A hay hoist's rope turns a quarter circle over this sheave, and we need 10,000 of them a year. The rope is 19 mm manila. It normally pulls 2.3 kN, with peaks of 4 kN, so the sheave's bearing sees up to 5.7 kN.

Everything is centred on the sheave's middle plane and axis. It turns on a fixed steel sleeve, 15.9 mm in diameter, between two faces 31 mm apart. Away from the hub, the fork's cheeks are 35 mm apart. The space round the sheave is 115 mm across.

It works in chaff and damp, and gets a drop of oil now and then. Keep the rope's bend as gentle as the space allows.

For a gentle bend I use most of the space: 105 mm outside, which leaves 5 mm all round. The groove's radius is 10.5 mm, 1 mm more than the rope's, and it is half a circle deep. Its bottom is 84 mm across, still a tight bend for manila, but the space sets it.

The sheave is sand-cast iron, with a ring core for the groove, so only the hub needs machining. The rim is 29 mm wide and clears each cheek by 3 mm. Five spokes, 15 mm wide and 7 mm thick, join it to a 30 mm hub.

The hub is 30.4 mm long, for 0.6 mm of end play, and its 16 mm bore has 0.1 mm of play on the sleeve. At the peak, 5,700 N over 15.9 × 30.4 mm is 12 MPa. A slanting 4 mm hole lets oil in through the hub's side.

CAD program (CadQuery, mm):

```python
"""Sheave."""

from math import cos, radians, sin
import cadquery as cq

DRAFT, EDGE_R = 2, 2  # foundry draft in degrees; cast edges
END_PLAY = 0.6  # of the hub between the two faces
OIL_D = 4
OIL_L = 12
OIL_SLANT = 25
SHEAVE_OIL_Z = 6.5
SPOKE_T, HUB_RING = 7, 4.5  # spoke thickness, and the web round the hub
HUB_IN = 15.5
SHEAVE_D, SHEAVE_RIM_D, SHEAVE_SPOKES, SHEAVE_SPOKE_W = 105, 75, 5, 15
SHEAVE_W, ROPE_GROOVE_R, SHEAVE_HUB_D, SHEAVE_HUB_L, SHEAVE_BORE = 29, 10.5, 30, 2 * HUB_IN - END_PLAY, 16


def spokes(count, width, hub_d, rim_d):
    """A spoked web, drafted both ways from z = 0."""
    windows = (
        cq.Sketch()
        .circle(rim_d / 2 - 0.8)
        .circle(hub_d / 2 + HUB_RING, mode="s")
        .parray(rim_d / 2, 0, 360, count)
        .rect(rim_d, width, mode="s")
        .reset()
        .vertices()
        .fillet(width / 7)
        .reset()
    )
    openings = cq.Workplane("XY").placeSketch(windows).extrude(SPOKE_T / 2, taper=-DRAFT)
    web = (
        cq.Workplane("XY")
        .circle(rim_d / 2 + 4)
        .extrude(SPOKE_T / 2)
        .cut(openings)
        .faces(">Z")
        .edges()
        .fillet(EDGE_R)
    )
    return web.mirror("XY", union=True)


def hub_roots(wheel, hub, middle):
    """The two circles where a wheel's web meets its hub."""
    return wheel.edges("%CIRCLE").filter(
        lambda edge: abs(edge.radius() - hub) < 1 and abs(abs(edge.Center().z - middle) - SPOKE_T / 2) < 0.1
    )


def oil_way(bore, z):
    """Where an oil hole starts inside a hub's bore; it slants out past the rim."""
    return cq.Plane(
        origin=(bore / 3, 0, z),
        xDir=(0, 1, 0),
        normal=(cos(radians(OIL_SLANT)), 0, sin(radians(OIL_SLANT))),
    )


r, rim, half, hub = SHEAVE_D / 2, SHEAVE_RIM_D / 2, SHEAVE_W / 2, SHEAVE_HUB_D / 2
hub_end = SHEAVE_HUB_L / 2

# rim, with its rounded corners and the rope groove
corners = [(rim + 0.5, 6.5, 6), (r - 6, half, EDGE_R), (r - 0.1, half, 1.5)]
upper = [(x, y) for x, y, _ in corners]
lower = [(x, -y) for x, y in reversed(upper)]
sheave = (
    cq.Workplane("XZ")
    .polyline([(rim, 0)] + upper + [(r + 0.3, 0)] + lower)
    .close()
    .revolve(360, (0, 0), (0, 1))
)
for x, _, radius in corners:
    sheave = sheave.edges("%CIRCLE").filter(lambda edge: abs(edge.radius() - x) < 0.01).fillet(radius)
groove = cq.Workplane("XZ").moveTo(r, 0).circle(ROPE_GROOVE_R).revolve(360, (0, 0), (0, 1))
sheave = sheave.cut(groove)

# hub and spokes
hub_body = (
    cq.Workplane("XZ")
    .polyline([(0, -hub_end), (hub - 1, -hub_end), (hub, 0), (hub - 1, hub_end), (0, hub_end)])
    .close()
    .revolve(360, (0, 0), (0, 1))
)
web = spokes(SHEAVE_SPOKES, SHEAVE_SPOKE_W, SHEAVE_HUB_D, SHEAVE_RIM_D)
sheave = sheave.union(web).union(hub_body)
sheave = hub_roots(sheave, hub, 0).fillet(EDGE_R)

# bore and oil hole
sheave = sheave.cut(cq.Workplane("XY").circle(SHEAVE_BORE / 2).extrude(SHEAVE_W, both=True))
sheave = sheave.cut(cq.Workplane(oil_way(SHEAVE_BORE, SHEAVE_OIL_Z)).circle(OIL_D / 2).extrude(OIL_L))

result = sheave
```
